- Rear spring of a loudspeaker cone: soft along the axis, stiff sideways, and a dust screen for the coil's gap.
- Datum: the frame's seat, z = 0, forward positive.
- Seat: a ring 63 mm across outside and 3 mm wide.
- Coil assembly: 22.34 mm across where the spider is glued. The spider slides on from the rear, over a winding of the same size.
- Two fine wires leave the coil outward at z = 2.4 and must not be touched.
- Frame floor: 5 mm behind the seat.
- Travel: 2 mm each way, at audio frequencies for years.
- Together with the cone's outer suspension, at most 0.7 N/mm.
- Rooms with normal damp. 5,000 a year.

Corrugated cloth bends easily along the axis but has to stretch to move sideways, which is the behaviour asked for. The cloth is 0.25 mm thick, made springy with phenolic resin, hot pressed and die cut.

Four round waves at a pitch of 3.8 mm fill most of the span between coil and seat. Their folds have a 1.2 mm radius, so no crease works back and forth. All waves rise forward from the seat's plane, which keeps the full 5 mm behind free; 3 mm remains at full travel.

The neck turns forward and is 2 mm high, ending below the wires. Its 22.54 mm bore passes the winding and leaves 0.1 mm for glue. Outside, a flat lip covers the 3 mm seat.

Stiffness depends on resin and pressing, so it has to be measured on samples.

The model, in CadQuery:

```python
"""Spider."""

import math

import cadquery as cq

GLUE = 0.02  # bond line in what is wound or wrapped
NECK_PLAY = 0.1  # bond line in the pressed necks of spider, cone and dust cap
SEAT_D = 63
SEAT_W = 3
BOBBIN_BORE = 21.5
BOBBIN_T = 0.1
COLLAR_T = 0.3
CLOTH = 0.25
FOLD_R = 0.7
WAVES, WAVE_W, WAVE_H, WAVE_R, SPIDER_NECK = 8, 1.9, 1.8, 1.2, 2  # spider's flanks and neck
COIL_R = BOBBIN_BORE / 2 + BOBBIN_T + GLUE
COLLAR_R = COIL_R + COLLAR_T
NECK_R = COLLAR_R + NECK_PLAY


def bend(before, corner, after, radius, offset):
    """Start, middle and end of a rounded corner, offset to the left of the line."""
    before, corner, after = cq.Vector(*before), cq.Vector(*corner), cq.Vector(*after)
    u = (corner - before).normalized()
    v = (after - corner).normalized()
    left_u, left_v = cq.Vector(-u.y, u.x), cq.Vector(-v.y, v.x)
    turn = math.copysign(1, u.cross(v).z)
    setback = radius * math.tan(u.getAngle(v) / 2)
    centre = corner - u * setback + left_u * (turn * radius)
    start = corner - u * setback + left_u * offset
    middle = centre + (corner - centre).normalized() * (radius - turn * offset)
    end = corner + v * setback + left_v * offset
    return [(p.x, p.y) for p in (start, middle, end)]


def spider_line(offset):
    start = SEAT_D / 2 - SEAT_W - WAVES * WAVE_W
    waves = [(start + k * WAVE_W, k % 2 * WAVE_H) for k in range(WAVES + 1)]
    points = [(NECK_R, SPIDER_NECK), (NECK_R, 0), *waves, (SEAT_D / 2, 0)]
    radii = [FOLD_R] + [WAVE_R] * len(waves)
    return [
        bend(*points[i : i + 3], radius, offset) for i, radius in enumerate(radii)
    ]


# one face of the cloth from the neck to the rim, the other one back
section = cq.Workplane("XZ").moveTo(NECK_R, SPIDER_NECK)
for start, middle, end in spider_line(0):
    section = section.lineTo(*start).threePointArc(middle, end)
section = section.lineTo(SEAT_D / 2, 0).lineTo(SEAT_D / 2, CLOTH)
for start, middle, end in reversed(spider_line(CLOTH)):
    section = section.lineTo(*end).threePointArc(middle, start)
section = section.lineTo(NECK_R + CLOTH, SPIDER_NECK).close()

result = section.revolve(360, (0, 0, 0), (0, 1, 0))
```
